Three of these enclose a bee. Each must be wall and roof at once, rest open or shut without power, and go from one to the other in under 10 ms when its upper sides are drawn in slightly. Only about 0.08 N may be needed to draw one in. Pin joints would be too slow and sticky.

Each is gripped on its centre line between a post and a clamp strip, with its inner face 20.5 from the trap's axis. The grip is 2.4 wide and narrows to 0.9 at its upper end, 33.3 above the bench. Two 0.8 studs pass through at heights 27.8 and 18.8. The post's foot is 5 wide up to height 16.4, and the hub's deck is at height 10.

A trigger line and a reopening cord take hold high on each side, tied round a 1.5 bead. Open, the three must stay within 90 across and 70 high. Fifteen a year.

A sheet with a V crease is stable in two shapes and needs no joints, so each petal is one piece of 0.1 PET film. Thicker film would need far more pull, as stiffness grows with the cube. It is cut by laser and creased hot. The program draws it open, as it rests in the trap, with the creases folded by 43° and the wings curled outward. Set only so far, the petals would not meet when shut: the creases are set 33° further, to 76°, and the wings, also hot, to an inward curl of radius 125. Both are measured on the loose film, before its slit is joined.

The creases meet at height 33.8, just above the grip, and run 120° from straight down. The pentagon is 50 wide and reaches 23.5 below that point, to just over the deck, and 29 above it. Leaning 40° inward when shut, the tip comes within 2 of the axis and makes the roof.

A 1.2 hole where the creases meet keeps the film from cracking. A 0.15 slit runs down from it, since two meeting creases are folded with the film parted; it must be joined again afterwards.

Two 1.0 holes pass the studs, and a notch 6 wide and 6.3 high clears the post's foot. Lines and cords pass 0.8 holes, 25 out from the vertex and close above the creases.

The part in FreeCAD (millimetres):

```python
"""Petal, drawn open. The origin is where the creases meet, and both creases lie in the XY plane; in the trap, +y points up and outward, +z up and toward the axis."""

import math
import FreeCAD as App
import Part
from FreeCAD import Vector

FILM = 0.1
PETAL_W, PETAL_LOW, PETAL_TIP = 50, 23.5, 29  # width; bottom edge and tip from the vertex
CREASE_AT = 120
# Not drawn, but set hot in the loose film:
# each crease is set 33 degrees further than it sits when open, to 76 degrees, which makes the petals meet;
# the wings are set to an inward curl of radius 125
CURL_FROM, CURL = 35, 30  # open, each wing curls outward by CURL between CURL_FROM and the crease
FLAT_FROM = 150  # the top is dished from the crease to here
VERTEX_HOLE = 1.2  # keeps the film from cracking where the creases meet; its rim takes a local set
SEAM = 0.15
STUD_DROPS, STUD_HOLE = (6, 15), 1  # the strip's two studs pass the film so far under the vertex
NOTCH_W, NOTCH_H, NOTCH_R = 6, 6.3, 1.5  # clears the post's pad
LINE_AT, LINE_REACH, KNOT_HOLE = 126, 25, 0.8  # where a line and a reset cord pass the film, in the petal's flat

X, Y, Z = Vector(1, 0, 0), Vector(0, 1, 0), Vector(0, 0, 1)


def polar(r, angle):
    return Vector(r * math.cos(math.radians(angle)), r * math.sin(math.radians(angle)), 0)


CREASE_L = PETAL_W / 2 / math.sin(math.radians(CREASE_AT))
CORNER_AT = math.degrees(math.atan2(PETAL_W / 2, PETAL_LOW))


def flat(angle, reach):
    return polar(reach, angle - 90)


def edge_reach(angle):
    """From the vertex to the petal's outline."""
    corners = [Vector(0, -PETAL_LOW, 0), Vector(PETAL_W / 2, -PETAL_LOW, 0), flat(CREASE_AT, CREASE_L), Vector(0, PETAL_TIP, 0)]
    k = (angle > CORNER_AT) + (angle > CREASE_AT)
    side = corners[k + 1] - corners[k]
    return corners[k].cross(side).z / flat(angle, 1).cross(side).z


def cone(start, span, curl):
    """A ray of film (x along it, z its normal), span degrees on from start, over which the film has curled by curl."""
    ray = App.Rotation(Z, start - 90)
    if span:
        ray = ray * App.Rotation(Vector(curl, 0, span), math.hypot(curl, span))
    return ray


def slope(ray):
    along = ray.multVec(X)
    return math.degrees(math.atan2(along.z, along.y))


def dish_that_fits():
    """The curl of the top that brings its edge onto the wing's crease, as the film doesn't stretch."""
    low, high = 0, 90
    while high - low > 1e-9:
        dish = (low + high) / 2
        too_flat = cone(FLAT_FROM, CREASE_AT - FLAT_FROM, dish).multVec(X).x > WING_EDGE.multVec(X).x
        low, high = (dish, high) if too_flat else (low, dish)
    return dish


WING_EDGE = cone(CURL_FROM, CREASE_AT - CURL_FROM, -CURL)
DISH = dish_that_fits()
WING_TILT = App.Rotation(X, -slope(WING_EDGE))
TOP_TILT = App.Rotation(X, -slope(cone(FLAT_FROM, CREASE_AT - FLAT_FROM, DISH)))


def wing_ray(angle):
    return WING_TILT * cone(CURL_FROM, angle - CURL_FROM, -CURL * (angle - CURL_FROM) / (CREASE_AT - CURL_FROM))


def top_ray(angle):
    return TOP_TILT * cone(FLAT_FROM, angle - FLAT_FROM, DISH * (FLAT_FROM - angle) / (FLAT_FROM - CREASE_AT))


CREASE_FOLD = math.degrees(wing_ray(CREASE_AT).multVec(Z).getAngle(top_ray(CREASE_AT).multVec(Z)))


def film_section(ray, angle):
    """The film's section along a ray; at the crease it is mitred."""
    thick = FILM
    if angle == CREASE_AT:
        ray, thick = wing_ray(angle) * App.Rotation(X, CREASE_FOLD / 2), FILM / math.cos(math.radians(CREASE_FOLD / 2))
    ends = (VERTEX_HOLE / 2, edge_reach(angle))
    points = [ray.multVec(Vector(ends[i], 0, z * thick / 2)) for i, z in ((0, -1), (1, -1), (1, 1), (0, 1))]
    return Part.makePolygon([*points, points[0]])


def flat_film(points):
    """A flat piece of film, its middle in the XY plane."""
    face = Part.Face(Part.makePolygon([*points, points[0]]))
    return face.extrude(Vector(0, 0, FILM)).translated(Vector(0, 0, -FILM / 2))


def turned(shape, rotation):
    return shape.transformed(App.Placement(Vector(0, 0, 0), rotation).toMatrix())


def make_petal():
    vertex_hole = Part.makeCylinder(VERTEX_HOLE / 2, 1, Vector(0, 0, -0.5))

    # The flat part beside the post
    low = flat_film([Vector(0, 0, 0), Vector(0, -PETAL_LOW, 0), flat(CURL_FROM, edge_reach(CURL_FROM))])
    low = low.cut(vertex_hole)
    for drop in STUD_DROPS:
        # The cylinder's seam line is turned to -x, clear of this half
        stud_hole = Part.makeCylinder(STUD_HOLE / 2, 1, Vector(0, -drop, -0.5))
        low = low.cut(stud_hole.rotated(Vector(0, -drop, 0), Z, 180))
    notch = Part.makeBox(NOTCH_W, 2 * NOTCH_H, 1, Vector(-NOTCH_W / 2, -PETAL_LOW - NOTCH_H, -0.5))
    notch = notch.makeFillet(NOTCH_R, [e for e in notch.Edges if e.BoundBox.ZLength > 0.5])
    low = low.cut(notch)
    low = low.cut(Part.makeBox(SEAM, PETAL_LOW, 1, Vector(-SEAM / 2, -PETAL_LOW, -0.5)))
    half = turned(low, WING_TILT)

    # The wing's curl up to the crease, and the top's dish beyond it
    for ray, first, last, steps in ((wing_ray, CURL_FROM, CORNER_AT, 3), (wing_ray, CORNER_AT, CREASE_AT, 12), (top_ray, CREASE_AT, FLAT_FROM, 6)):
        angles = [*(first + (last - first) * k / steps for k in range(steps)), last]
        half = half.fuse(Part.makeLoft([film_section(ray(a), a) for a in angles], True, False, False, 8))
    knot_hole = Part.makeCylinder(KNOT_HOLE / 2, 1, Vector(LINE_REACH, 0, -0.5))
    half = half.cut(turned(knot_hole, top_ray(LINE_AT)))

    # The flat middle of the top
    side = flat(FLAT_FROM, edge_reach(FLAT_FROM))
    top = flat_film([Vector(0, 0, 0), side, Vector(0, PETAL_TIP, 0), Vector(-side.x, side.y, 0)])
    top = turned(top.cut(vertex_hole), TOP_TILT)

    return top.multiFuse([half, half.mirror(Vector(0, 0, 0), X)])


result = make_petal()
Part.show(result)
```
